- A bright trim round the black plastic tray of a serving robot. It takes the knocks from chairs and tables, and guests see and touch it.
- The tray's rim is 476 × 336 mm outside, with 20 mm corners. Below the rim its walls lean inward by 3°.
- A line of black, 5 mm high, must stay visible above the trim.
- Touch keys beside the tray begin 32 mm below the rim; the trim must end above them.
- The rear long side faces the robot's body, away from the guest.
- It is wiped daily with cleaner, and gets food and drink on it.
- It is bonded on, and carries no load. 300 a year.

Daily cleaner and bare hands rule out plating that wears through, so the band is 304 stainless steel, polished. One strip about 1.59 m long, 20 mm high and 1.5 mm thick, is bent round four corners.

It starts 5 mm below the rim and ends at 25 mm, which leaves 7 mm above the keys.

The inside measures 475.8 × 335.8 mm. At the band's upper edge the leaning wall has drawn in by 5 × tan 3° = 0.26 mm a side, so 0.16 mm remains for adhesive. At the lower edge the gap is 1.2 mm. The band goes on from below, and the rim, slightly wider than the band's inside, keeps it from sliding off upward.

The ends meet in the middle of the rear side with a 0.4 mm gap. That takes up some scatter in the bends, and the guest doesn't see it.

Square edges of stainless steel would cut the hands that touch and wipe the band, so its outer edges and the corners of both ends are rounded to 0.5 mm. The inner edges, toward the tray, are deburred. At the outer face the rounding widens the gap between the ends to 1.4 mm, on the side that the guest doesn't see.

The model, in FreeCAD:

```python
"""Tray band. The bright edge round the tray; its ends meet at the back, which is at +y. z = 0 is its lower edge, 25 mm below the tray's rim."""

import math
import FreeCAD as App
import Part
from FreeCAD import Vector

TRAY = (476, 336, 30)
TRAY_CORNER = 20
TRAY_DRAFT = 3
BAND_H, BAND_T, BAND_GAP, BAND_DROP = 20, 1.5, 0.2, 5  # the black rim shows above the bright band
BAND_IN = round(BAND_GAP - BAND_DROP * math.tan(math.radians(TRAY_DRAFT)), 1)  # its inner face, from the tray's rim
BAND_EDGE = 0.5  # rounding where hands reach; the inner edges are deburred


def rounded_block(grow):
    length, width = TRAY[0] + 2 * grow, TRAY[1] + 2 * grow
    block = Part.makeBox(length, width, BAND_H, Vector(-length / 2, -width / 2, 0))
    upright = [e for e in block.Edges if e.BoundBox.ZLength > BAND_H / 2]
    return block.makeFillet(TRAY_CORNER + grow, upright)


band = rounded_block(BAND_IN + BAND_T).cut(rounded_block(BAND_IN))
band = band.cut(Part.makeBox(2 * BAND_GAP, 10, BAND_H, Vector(-BAND_GAP, TRAY[1] / 2 - 5, 0)))

# Picked at the back, on the ends and the outer face; from there the rounding runs on round the bends.
back = [e for e in band.Edges if e.CenterOfMass.y > TRAY[1] / 2 + BAND_IN + BAND_T / 4 and abs(e.CenterOfMass.x) < TRAY[0] / 2 - TRAY_CORNER - 1]
band = band.makeFillet(BAND_EDGE, back)

result = band
Part.show(result)
```
